Design the lower half of a folding propeller's hub. Zero height is the drone arm's top face; the rotor axis is the centre.

- Shaft: a plain 1.3 mm neck from z 0.4 to 2.8. The hub rests on a bush flange, 4 mm across, at z 0.4, inside a well 7 mm wide. Around the well the arm's cap rises to z 1.7.
- Blades: two, pivoting 6.4 mm either side of the axis. Their roots fill z 5.5 to 7.8, are 5.8 mm wide and round at the end, with 2.45 mm holes. They swing freely and must stop 90° either way.
- Upper plate: underside at z 7.9, 19.8 x 7.2 mm, with 2 mm holes over the pivots. A 1.4 x 4 mm screw holds it, head at z 8.3; its middle boss comes down to z 7.3.

Each blade pulls outward with 10 N at full speed, and may be pushed with 0.5 N at its tip, 48 mm out, against its stop. Lift is 0.42 N. We need 1.2 million a year.

Pivots, stops and shaft seat all point along the axis, so a plain two-part mould makes the hub in ABS, with no slides.

A plate 1.1 mm thick carries two pins of 2.2 mm. Above the blades each pin steps down to 1.8 mm and enters the upper plate with a little play. The pin bears the 10 N pull by itself: 10 x 1.25 = 12.5 N mm at its foot, or 12 MPa.

Two low walls run between the pins, one on each side of the middle. They are 6.96 mm long, so their ends stand 2.92 mm from the pivots and clear the blades' round roots. A blade turned 90° lays its flank on one of them; a 0.5 N push at the tip makes about 9 N there.

Below, a 4.2 mm boss reaches down into the well and takes the shaft in a blind 1.28 mm bore, so pressing ends when the tip bottoms. A 1 mm web separates that bore from the screw's pilot hole above.

The grip on the shaft is not yet safe. Only 0.02 mm of interference holds the hub against lift, and a moulded bore scatters by about 0.03 mm either way: at 1.31 mm it is loose on the plain neck, and the rotor can fly off. The neck must get a straight knurl, 1.4 mm over its crests. That still passes up through the bush's 1.5 mm bore, and bites 0.09 mm across even in the widest hub.

The model, in build123d:

```python
"""Hub."""

import functools
import math
from build123d import *

DRAFT = 0.7
WELL_FLOOR = 0
BUSH_FLANGE = 0.4
UPPER_BUSH = WELL_FLOOR + BUSH_FLANGE
SHAFT_ENDS = (-10.9, 2.8)
SHAFT_NECK_D = 1.3
FINE_GRIP = 0.02
HUB_L = 19.8
HUB_W = 7.2
HUB_TOP = 9.5
PIVOT = 6.4
PIVOT_D = 2.2
HUB_PLATE = (4.3, 5.4)
HUB_LID = 7.9
HUB_POST = 7.3
HUB_WEB = 1
BLADE_NECK = 5.8
SMALL = dict(d=1.4, pilot=1.1, clear=1.6, recess=2.9, boss=3)


def boss(spots, d, z0, z1, taper=DRAFT, mode=Mode.ADD):
    """Round bosses or cored holes from z0 to z1; d is the diameter at z1, the narrow end."""
    root = d / 2 + abs(z1 - z0) * math.tan(math.radians(taper))
    with Locations([(x, y, (z0 + z1) / 2) for x, y in spots]):
        if not taper:
            return Cylinder(d / 2, abs(z1 - z0), mode=mode)
        return Cone(*((root, d / 2) if z1 > z0 else (d / 2, root)), abs(z1 - z0), mode=mode)


def bore(spots, d, z0, z1, taper=0):
    return boss(spots, d, z0, z1, taper, Mode.SUBTRACT)


def lead_in(spots, d, z, way, size=0.3):
    """A chamfer in the mouth of a hole at z that runs up (way 1) or down (-1)."""
    return boss(spots, d, z, z + way * size, 45, Mode.SUBTRACT)


def pilot(spots, screw, mouth, end):
    bore(spots, screw["pilot"] - 0.05, mouth, end, 0.6)
    lead_in(spots, screw["pilot"], mouth, math.copysign(1, end - mouth), 0.2)


PIVOTS = [(PIVOT, 0), (-PIVOT, 0)]
STOP_WALL, STOP_WALL_Y = (2 * PIVOT - BLADE_NECK - 0.04, 1.2), 2.8  # its ends stop both blades


@functools.cache
def make_hub():
    with BuildPart() as hub:
        with BuildSketch(Plane.XY.offset(HUB_PLATE[0])):
            SlotOverall(HUB_L - 0.4, HUB_W - 0.2)
        extrude(amount=HUB_PLATE[1] - HUB_PLATE[0])
        fillet(hub.faces().sort_by(Axis.Z)[0].edges(), 0.4)
        boss([(0, 0)], 4.2, HUB_PLATE[0], UPPER_BUSH, 3)
        boss([(0, 0)], SMALL["boss"] + 0.3, HUB_PLATE[1], HUB_POST, 0)
        with BuildSketch(Plane.XY.offset(HUB_PLATE[1])):
            with GridLocations(1, 2 * STOP_WALL_Y, 1, 2):
                SlotOverall(*STOP_WALL)
        extrude(amount=HUB_LID - HUB_PLATE[1])
        boss(PIVOTS, PIVOT_D, HUB_PLATE[1], HUB_LID, 0)
        boss(PIVOTS, PIVOT_D - 0.4, HUB_LID, HUB_TOP - 0.6, 3)
        bore([(0, 0)], SHAFT_NECK_D - FINE_GRIP, UPPER_BUSH, SHAFT_ENDS[1])
        lead_in([(0, 0)], SHAFT_NECK_D - FINE_GRIP, UPPER_BUSH, 1, 0.15)
        pilot([(0, 0)], SMALL, HUB_POST, SHAFT_ENDS[1] + HUB_WEB)
    return hub.part


result = make_hub()
```
